Two axes of a massage robot's arm cross at right angles inside this housing, and their crossing is the datum. Along the pitch axis it holds a drive whose 112 mm gear has its face 75 mm from the datum and seats 40 mm behind that face with eight M4 screws on a 102 mm circle, two M2 screw heads standing proud between them, followed by a 93 mm motor and a circuit board 115 mm behind the face that must be reachable from the rear; along the other axis it enters a cup of 102 mm bore, 12 mm deep, whose rim is 84 mm from the datum and has eight radial holes for M4 6 mm in, while a rubber wiper runs on a 112 mm diameter at 79 to 81 mm. The drive peaks at 233 Nm, the room has oil and disinfectant, and 200 are needed a year.

Two hollow barrels meeting at right angles are a natural casting. I use sand-cast A356, cored, and mill the seats, the spigot and the rear opening. A sand-cast skin is too rough and too far from round for the wiper, so the last 8 mm of the branch before the spigot are turned to 112 mm as well.

The main barrel is 121 mm across with 5 mm walls, of which the gear's bore leaves 4.5 mm, and 4 mm where the branch's hollow lies behind it. The branch is 112 mm across to suit the wiper. A 9 mm blend joins them. The branch ends in a spigot 11.5 mm long, 0.05 mm under the cup's bore and 8 mm thick, which takes eight M4 threads. At 233 Nm it sees about 5 MPa, so casting sets the walls.

The gear sits in a 112 mm bore against a ring 12 mm thick. The M4 threads run through its full thickness. Two small pockets in the ring clock the drive. The ring's 94 mm bore passes the motor.

The rear is cut at 23°, crossing the axis 112 mm behind the gear's face. The board therefore lies across the opening and can be unscrewed through it. A milled mouth of 116 × 111 mm, 3 mm deep, locates the closing cap.

The model, in FreeCAD:

```python
"""Shoulder housing."""

import math
import FreeCAD as App
import Part
from FreeCAD import Vector

SLIDE = 0.05  # comes off a spigot
LEAD_IN = 0.5
FLANGE = 3  # of bearing plate and motor case
ROLL_WALL = 5
ROLL_SPIGOT = 11.5
RADIAL_AT = 6  # from a spigot's shoulder to its screws
TIE_POCKET = (4, 3)

# The cartridge. Its z is the joint's axis, with 0 at the gear's face and the output toward +z.
gear_d = 112
gear_l = 34
bolts = (102, 8, 4)  # gear to housing: circle, count, thread
seat_l = 12  # the housing's tapped flange
case_d = 93
seat = -gear_l - 2 * FLANGE

# A barrel round a cartridge, in the cartridge's coordinates, with a branch along +x.
barrel_d = 121
wall = 5
offset = 75  # from the gear's face to the branch's axis
length = 153  # from the gear's face to the cap's
taper = (55, 96)  # length, diameter of the cap's face
slant = (41, 23)  # the cap's length on the axis, angle of its seam
branch_d, branch_l, blend = 112, 84, 9
radial = (8, 4)  # screws round the branch: count, thread
mouth = (116, 111, 3)  # takes the cap's lip: length, width, off the axis

MOUTH_DEPTH = 3
SPIGOT_WALL = 8
DOWN = Vector(0, 0, -1)


def sin(degrees):
    return math.sin(math.radians(degrees))


def cos(degrees):
    return math.cos(math.radians(degrees))


def polar(d, angle, z=0):
    return Vector(d / 2 * cos(angle), d / 2 * sin(angle), z)


def circle(d, count, z=0, start=0):
    return [polar(d, start + k * 360 / count, z) for k in range(count)]


def rod(d, z0, z1):
    return Part.makeCylinder(d / 2, abs(z1 - z0), Vector(0, 0, min(z0, z1)))


def place(shape, plane):
    return shape.transformed(plane.toMatrix())


def barrel(inset=0.0):
    """The round body of a housing and its cap."""
    taper_l, face = taper
    r, end = barrel_d / 2 - inset, inset - length
    rim, start = face / 2 - inset, taper_l - length
    # the taper's arc leaves the cylinder tangentially
    dx, dz = r - rim, start - end
    radius = (dx**2 + dz**2) / (2 * dx)
    half = math.asin(dz / radius) / 2
    middle = Vector(-(r - radius + radius * math.cos(half)), 0, start - radius * math.sin(half))
    lines = Part.makePolygon([Vector(-rim, 0, end), Vector(0, 0, end), Vector(0, 0, 0), Vector(-r, 0, 0), Vector(-r, 0, start)])
    arc = Part.Arc(Vector(-r, 0, start), middle, Vector(-rim, 0, end)).toShape()
    profile = Part.Face(Part.Wire(lines.Edges + [arc]))
    return profile.revolve(Vector(0, 0, 0), Vector(0, 0, 1), 360)


# The slanted face between housing and cap; its z points to the cap.
cap_seam = App.Placement(
    Vector(0, 0, slant[0] - length),
    App.Rotation(Vector(0, 1, 0), Vector(cos(slant[1]), 0, -sin(slant[1])), Vector(-sin(slant[1]), 0, -cos(slant[1]))),
)


def mouth_outline():
    """The housing's milled opening, in the seam's coordinates."""
    mouth_l, width, aside = mouth
    r = width / 2
    y0 = -aside - (mouth_l - width) / 2
    y1 = -aside + (mouth_l - width) / 2
    return Part.Face(Part.Wire([
        Part.LineSegment(Vector(r, y0, 0), Vector(r, y1, 0)).toShape(),
        Part.Arc(Vector(r, y1, 0), Vector(0, y1 + r, 0), Vector(-r, y1, 0)).toShape(),
        Part.LineSegment(Vector(-r, y1, 0), Vector(-r, y0, 0)).toShape(),
        Part.Arc(Vector(-r, y0, 0), Vector(0, y0 - r, 0), Vector(r, y0, 0)).toShape(),
    ]))


branch_plane = App.Placement(Vector(0, 0, -offset), App.Rotation(Vector(0, 1, 0), Vector(0, 0, 1), Vector(1, 0, 0)))


def tee_skin():
    part = barrel().fuse(place(rod(branch_d, 0, branch_l), branch_plane))
    return part.makeFillet(blend, [e for e in part.Edges if isinstance(e.Curve, Part.BSplineCurve)])


def tee_room():
    """What the core leaves open behind the gear's seat and in the branch."""
    end, bore = branch_l + ROLL_SPIGOT, branch_d - 2 * ROLL_WALL - 2 * SPIGOT_WALL
    wide = branch_d - 2 * wall - 1
    points = [(0, 0), (end + 1, 0), (end + 1, bore / 2), (branch_l - 8, bore / 2), (branch_l - 20, wide / 2), (0, wide / 2), (0, 0)]
    profile = Part.Face(Part.makePolygon([Vector(x, 0, z - offset) for x, z in points]))
    core = profile.revolve(Vector(0, 0, -offset), Vector(1, 0, 0), 360)
    return barrel(wall).fuse(core).cut(rod(barrel_d - 1, 1, seat - seat_l))


def seat_holes():
    """The threads that take a gear's screws, and the two pockets that clock its cartridge."""
    bolt_circle, count, thread = bolts
    threads = [Part.makeCylinder(thread / 2, seat_l, p, DOWN) for p in circle(bolt_circle, count, seat, 180 / count)]
    pockets = [Part.makeCylinder(TIE_POCKET[0] / 2, TIE_POCKET[1], p, DOWN) for p in circle(bolt_circle, 2, seat)]
    return threads + pockets


def radial_holes():
    """Threads in the branch's spigot."""
    count, thread = radial
    spots = circle(branch_d - 2 * ROLL_WALL, count, branch_l + RADIAL_AT, 90 + 180 / count)
    return [place(Part.makeCylinder(thread / 2, SPIGOT_WALL + 0.5, p, Vector(-p.x, -p.y, 0)), branch_plane) for p in spots]


def make_housing():
    cap_side = Part.makeBox(400, 400, 200, Vector(-200, -200, 0))
    part = tee_skin().cut(place(cap_side, cap_seam))

    # spigot for the roll ring
    spigot = branch_d - 2 * ROLL_WALL - SLIDE
    tip = branch_l + ROLL_SPIGOT - LEAD_IN
    part = part.fuse(place(rod(spigot, branch_l, tip), branch_plane))
    part = part.fuse(place(Part.makeCone(spigot / 2, spigot / 2 - LEAD_IN, LEAD_IN, Vector(0, 0, tip)), branch_plane))

    part = part.cut(tee_room())
    part = part.cut(place(mouth_outline().extrude(Vector(0, 0, -MOUTH_DEPTH)), cap_seam))
    part = part.cut(rod(gear_d, 0, seat))
    part = part.cut(rod(case_d + 1, seat, seat - seat_l - 0.5))

    rim = [
        e for e in part.Edges
        if isinstance(e.Curve, Part.Circle)
        and abs(2 * e.Curve.Radius - gear_d) < 0.01
        and e.Curve.Center.Length < 0.01
    ]
    part = part.makeChamfer(LEAD_IN, rim)
    return part.cut(seat_holes() + radial_holes())


result = make_housing()
Part.show(result)
```
